- Job: the hand knob of an air-pressure regulator. Pulled up 2.5 mm it turns a screw; pushed down it locks. Heights are from the ports' axis.
- Bonnet neck: acetal, 22 mm diameter, from 36.3 up to its crown at 55. On the crown stand 12 pointed teeth, 2.3 high and 1.2 thick, between diameters 15 and 21.
- Two sprung fingers in the neck carry nubs at 41, 23.1 mm across, which must hold the knob up or down.
- Screw: 7 mm square from 54.7 to 61.3; a 9 mm clip at 61.5 ends the lift.
- Cap: 24 mm across, with a 20.5 mm skirt 3 mm deep and a 21.3 mm barb 1.5 mm down. It snaps into the top.
- An M30 x 1.5 ring nut must pass over the knob.
- Torque up to 0.6 Nm, by bare or oily fingers.
- 20,000 a year.

The ring nut's bore of about 28.4 mm limits the outside, so I make it 27.4 mm, with ten flutes 0.8 mm deep for oily fingers. Acetal rubs and wears more on the acetal neck than it would on steel, but the knob sits loosely there and is turned seldom and by hand. Acetal also springs enough for snaps, so one moulding does everything.

The floor lies at 57.6, and twelve teeth hang from it into the gaps of the bonnet's. They overlap by 2 mm, so a 2.5 mm lift frees them. A 14 mm hub with a 7.2 mm square hole ends at 59, exactly one lift below the clip, and stays on the square when raised.

Inside the skirt a bead of 22.4 mm sits at 39.75, half a lift below the nubs; raised, it stands as far above them. It overlaps them by 0.35 mm a side. To leave the core it must stretch about 4%, so the sleeve that forms the flutes draws back first.

Four catches hold the cap. Each lies over a window, through which the core forms its underside.

The model, in CadQuery:

```python
"""Knob."""

import math
import cadquery as cq

DRAFT = 0.6
PLAY = 0.2
RUNNING_PLAY = 0.3
NECK_D = 22
CROWN_Z = 55
TEETH, TOOTH_H, TOOTH_T, TOOTH_POINT = 12, 2.3, 1.2, 0.6
NUB_Z = 41
KNOB_D, KNOB_Z, KNOB_TOP_Z, FLUTES, FLUTE_W, FLUTE_DEPTH, FLUTE_Z = 27.4, 36.6, 63.3, 10, 4.2, 0.8, 57.5
KNOB_BORE, BEAD_D, HUB_D, HUB_Z, LIFT = 23, 22.4, 14, 59, 2.5
CAP_D = 24
CAP_SEAT, CAP_BARB, CAP_SKIRT, CATCHES, CATCH_W = 20.6, 0.4, 3, 4, 3
DRIVE_AF = 7


def lean(height, angle=DRAFT):
    """What draft takes off a diameter over that height."""
    return 2 * abs(height) * math.tan(math.radians(angle))


def turned(*outline):
    """Revolves corners (diameter, z) or (diameter, z, radius) about the z axis."""
    points = [(d / 2, z) for d, z, *_ in outline]
    section = cq.Sketch().polygon(points + points[:1])
    for d, z, radius in (corner for corner in outline if len(corner) == 3):
        section = section.vertices(cq.selectors.NearestToPointSelector((d / 2, z, 0))).fillet(radius).reset()
    return cq.Workplane("XZ").placeSketch(section).revolve(360, (0, 0, 0), (0, 1, 0))


def lock_teeth(inside):
    """A crown of pointed teeth, which find the gaps of their mates."""
    half, flank = TOOTH_T / 2, TOOTH_H - TOOTH_POINT
    tooth = (
        cq.Workplane("YZ")
        .polyline([(-half, 0), (half, 0), (half - 0.03, flank), (0.1, TOOTH_H), (-0.1, TOOTH_H), (0.03 - half, flank)])
        .close()
        .extrude((NECK_D - 1 - inside) / 2)
        .val()
    )
    return cq.Workplane("XY").polarArray(inside / 2, 0, 360, TEETH).eachpoint(lambda place: tooth.moved(place))


CAP_WELL, CATCH_Z = CAP_SEAT + 2 * CAP_BARB, KNOB_TOP_Z - CAP_SKIRT / 2


def catch_windows():
    bottom = CROWN_Z + TOOTH_H
    height = CATCH_Z - bottom
    return (
        cq.Workplane("XY", origin=(0, 0, bottom))
        .polarArray(CAP_WELL / 2 + 0.1 - 1.2 / 2, 45, 360, CATCHES)
        .rect(1.2 + lean(height, 1), CATCH_W + lean(height, 1))
        .extrude(height, taper=1)
    )


floor, bead, mouth = CROWN_Z + TOOTH_H + RUNNING_PLAY, NUB_Z - LIFT / 2, KNOB_BORE + lean(CROWN_Z - KNOB_Z)
knob = turned(
    (mouth + 0.1, KNOB_Z), (KNOB_D - lean(FLUTE_Z - KNOB_Z), KNOB_Z), (KNOB_D, FLUTE_Z),
    (KNOB_D - lean(KNOB_TOP_Z - FLUTE_Z, 1), KNOB_TOP_Z - 2, 4),
    (CAP_D + 0.6, KNOB_TOP_Z), (CAP_WELL + lean(KNOB_TOP_Z - HUB_Z, 1), KNOB_TOP_Z), (CAP_WELL, HUB_Z, 0.5),
    (0, HUB_Z), (0, CROWN_Z), (HUB_D - lean(TOOTH_H, 1), CROWN_Z), (HUB_D, floor, 0.5), (KNOB_BORE - 0.1, floor, 0.5),
    (mouth - 0.1, bead + 0.7), (BEAD_D, bead + 0.15), (BEAD_D, bead - 0.15), (mouth - 0.05, bead - 0.7),
)

flutes = (
    cq.Workplane("XY", origin=(0, 0, KNOB_Z))
    .polarArray(KNOB_D / 2 - FLUTE_DEPTH + 1, 2, 360, FLUTES)
    .rect(2 + lean(FLUTE_Z - KNOB_Z), FLUTE_W + lean(FLUTE_Z - KNOB_Z))
    .extrude(FLUTE_Z - KNOB_Z, taper=DRAFT)
)
knob = knob.cut(flutes)
knob = knob.union(lock_teeth(HUB_D - 1).rotate((0, 0, 0), (1, 0, 0), 180).translate((0, 0, floor)))

# catches for the cap, each over a window
catches = (
    cq.Workplane("XY", origin=(0, 0, CATCH_Z))
    .polarArray(CAP_SEAT / 2 + 1 / 2, 45, 360, CATCHES)
    .rect(1, CATCH_W - PLAY)
    .extrude(KNOB_TOP_Z - CATCH_Z)
)
knob = knob.union(catches).cut(catch_windows())

drive_w = DRIVE_AF + PLAY + lean(HUB_Z - CROWN_Z)
drive = cq.Workplane("XY", origin=(0, 0, CROWN_Z)).rect(drive_w, drive_w).extrude(HUB_Z - CROWN_Z, taper=DRAFT)
knob = knob.cut(drive)

result = knob
```
